One sheet of the stator stack in an eight-pole, 3000 rpm servo motor of 3 kW. All sizes are from the shaft axis.

- The stack is 108 mm long and is bonded into a 150 mm bore; 400 stacks a year.
- The rotor inside is 53.8 mm across, and its magnets put about 0.9 T across the gap.
- Twelve coils, one round each tooth, are wound in place with 1.06 mm wire.
- An insulating end plate locates on each end of the stack by three pegs, up to 4.6 mm thick, on a 132 mm circle.
- The stack must hold together before it is bonded, and its sheets must line up.
- The field alternates at 200 Hz; peak torque is 29 N m.

At 200 Hz eddy losses call for thin insulated sheet, and 0.5 mm M400-50A is a common grade. That makes 216 sheets a stack and 86,400 a year, which pays for a progressive die.

The bore is 55 mm, for a gap of 0.6 mm. Each tooth gathers flux over π × 55 / 12 = 14.4 mm, so a 10 mm tooth sees 0.9 × 14.4 / 10 = 1.3 T from the magnets and has room left for the winding's own field. The slot's mouth is 3 mm, wide enough to wind through.

The outside is 149.88 mm, which leaves 0.06 mm all round for adhesive. Three 5 mm holes lie behind teeth, in a yoke 17 mm deep; they line up the sheets on pins and later take the end plates' pegs. Three half-round notches in the rim hold the weld seams, so that no bead stands out into the frame.

The part in CadQuery (millimetres):

```python
"""Lamination."""

import math
import cadquery as cq

BOND_GAP = 0.12
STATOR_D = 150
STATOR_BORE = 55
SHEET = 0.5
TEETH = 12
TOOTH_W = 10
SLOT_MOUTH = 3
TIP_H = 1.5
NECK_AT = 30.3
YOKE_AT = 56
PIN_HOLES, PIN_CIRCLE, PIN_D, SEAM_D = 3, 132, 5, 3


def sin(degrees):
    return math.sin(math.radians(degrees))


def cos(degrees):
    return math.cos(math.radians(degrees))


def circle_of(diameter, count, first=0.0):
    """Evenly spaced places on a pitch circle."""
    return [(diameter / 2 * cos(first + 360 * k / count), diameter / 2 * sin(first + 360 * k / count)) for k in range(count)]


def prism(corners, height):
    """A solid on the XY plane through corners (u, v) or (u, v, radius)."""
    body = cq.Workplane("XY").polyline([c[:2] for c in corners]).close().extrude(height)
    for u, v, radius in (c for c in corners if len(c) > 2):
        body = body.edges(cq.selectors.NearestToPointSelector((u, v, height / 2))).fillet(radius)
    return body


def beside_tooth(along, aside):
    """A point of the slot on the x axis, from its place along and beside the tooth below it."""
    a = -180 / TEETH
    return along * cos(a) - aside * sin(a), along * sin(a) + aside * cos(a)


def slot_corners():
    """A winding slot, from its neck outward and back; its floor is square to each tooth."""
    low = [(*beside_tooth(NECK_AT, TOOTH_W / 2), 0.6), (*beside_tooth(YOKE_AT, TOOTH_W / 2), 0.8)]
    return [*low, (YOKE_AT / cos(180 / TEETH), 0, 4), *[(x, -y, r) for x, y, r in low[::-1]]]


def slot_outline():
    lip = STATOR_BORE / 2 + TIP_H
    return [(STATOR_BORE / 2 - 1, -SLOT_MOUTH / 2), (lip, -SLOT_MOUTH / 2), *slot_corners(), (lip, SLOT_MOUTH / 2), (STATOR_BORE / 2 - 1, SLOT_MOUTH / 2)]


PIN_PLACES = circle_of(PIN_CIRCLE, PIN_HOLES)
SEAM_PLACES = circle_of(STATOR_D, PIN_HOLES, 60)

lamination = (
    cq.Workplane("XY")
    .circle((STATOR_D - BOND_GAP) / 2)
    .circle(STATOR_BORE / 2)
    .extrude(SHEET)
    # stacking pins
    .pushPoints(PIN_PLACES)
    .circle(PIN_D / 2)
    .cutThruAll()
    # the stack's weld seams lie in these notches
    .pushPoints(SEAM_PLACES)
    .circle(SEAM_D / 2)
    .cutThruAll()
)

slot = prism(slot_outline(), SHEET)
for k in range(TEETH):
    lamination = lamination.cut(slot.rotate((0, 0, 0), (0, 0, 1), (180 + 360 * k) / TEETH))

result = lamination
```
